Staff refill cups through a door in the kiosk's right side, lifting out clear tubes 98 mm across and 555 mm long. Design the door leaf.

The opening is 238 mm wide and 865 mm high with 6 mm corners, in a 1.5 mm steel skin; the leaf must lie flush in it. Datum is the opening's lower front corner, y to the rear. Two hinges are welded to the leaf's front edge, centred at z = 150 and 720. Two cam locks sit at y = 214, z = 75 and 780. Their barrels are 19 mm across with flats 16 mm apart, above and below. A stiffening tube, 20 mm wide, is welded inside at y = 172 from z = 30 to 825.

A foam seal behind the rim pushes outward with roughly 200 N in all. One per kiosk, 200 a year.

Flush with a 1.5 mm skin means a 1.5 mm leaf, in the skin's own DC01 so that the coating matches. The stiffening tube keeps the lock edge straight, so the leaf needs no folds of its own there and can stay a flat laser-cut blank. The hinge edge needs a tube too. The foam pushes with about 0.09 N on each millimetre of rim, and between hinges 570 mm apart I estimate that the bare sheet bows out by 1.5 mm, so it isn't flush there. I therefore ask the tube's designer for a second one like the first, 20 × 10 × 1.5 mm, welded inside at y = 26 from z = 30 to 825. Together with the 34 mm of sheet from the leaf's edge to the tube's far side, it has a second moment of area of about 2070 mm⁴, and the bow falls to 5 × 0.09 × 570⁴ / (384 × 210,000 × 2070) = 0.3 mm. The tube starts at y = 16, clear of the foam's frame, which ends at y = 11. The leaf is flat and has no holes there, so it takes the tube as it is. The model below is the leaf alone; both tubes are pieces of their own.

I leave a gap of 2 mm all round, for coating and for hinges welded a little out of place. That makes the leaf 234 × 861 mm. Its corners are 4 mm, so the gap stays even round the opening's 6 mm.

The two lock holes are 19.2 mm across with flats 16.2 mm apart. The flats stop a barrel from turning with the key, so its nut stays tight. The locks are 705 mm apart and share the seal's push near the top and bottom of the free edge.

The part in OpenSCAD (millimetres):

```openscad
// Cup door, in the kiosk's right side: the cup tubes come out here.
// The brief's datum lies at y = -300, z = 910; x = 0 is the leaf's inner face,
// to which two stiffening tubes are welded, at y = -274 and -128.

$fn = 96;

SKIN = 1.5;
DOOR_Y = [-300, -62];
DOOR_Z = [910, 1775];
DOOR_GAP = 2;
SIDE_LOCK = [-86, 985];
TOP_LOCK = [SIDE_LOCK[0], 1690];  // the cup door's second lock

module door_outline(inset, radius) {
    offset(r = radius)
        offset(delta = -inset - radius)
            translate([DOOR_Y[0], DOOR_Z[0]])
                square([DOOR_Y[1] - DOOR_Y[0], DOOR_Z[1] - DOOR_Z[0]]);
}

// For a barrel 19 across, with two flats 16 apart; the hole is 0.2 larger each way.
module lock_hole(at) {
    translate(at)
        intersection() {
            circle(d = 19.2);
            square([30, 16.2], center = true);
        }
}

// sketched in y and z, extruded along x
rotate([90, 0, 90])
    linear_extrude(height = SKIN)
        difference() {
            door_outline(DOOR_GAP, 4);
            lock_hole(SIDE_LOCK);
            lock_hole(TOP_LOCK);
        }
```
